Ring-shaped chokes stand on circuit boards, each round a hexagon pillar 8 across flats. A stiff disc, 48 across, is screwed to the pillar's top and stays 3 mm above the winding. Something has to fill that space and hold the winding down with at least four times its weight, although hand-wound coils vary in height.

The heaviest choke weighs about 1 kg. Its winding is flat on top from 33 across outwards; nearer the pillar it falls away. Allow 120 °C at the copper. There are six chokes in a machine, so 24,000 pieces a year.

A fixed spacer would be loose on a low coil and would crush a high one, so the piece is a soft ring. Silicone sponge stands the 120 °C.

It is 4.5 thick when free and is squeezed to 3, a third less. That leaves travel both ways for coils that come out higher or lower. At this squeeze the chosen grade presses with about 80 kPa. Between 33 and 48 across, the flat of the winding offers 950 mm², so the ring holds it with some 76 N against the 40 N asked for.

The outside is 48, the same as the disc, so all of the disc's area is used. The 10 mm hole clears the pillar, which is 9.2 over its corners. A steel-rule die cuts the ring from sheet.

The part in CadQuery (millimetres):

```python
"""Choke pad. The upper plate seats on the pillar, and presses the winding down through this sponge."""

import cadquery as cq

CHOKE_PLATE_D = 48
SLEEVE_BORE = 10
CHOKE_PAD_T = 4.5

bore = SLEEVE_BORE
outer = CHOKE_PLATE_D
high = CHOKE_PAD_T

ring = cq.Workplane("XY").circle(outer / 2).circle(bore / 2).extrude(high)

result = ring
```
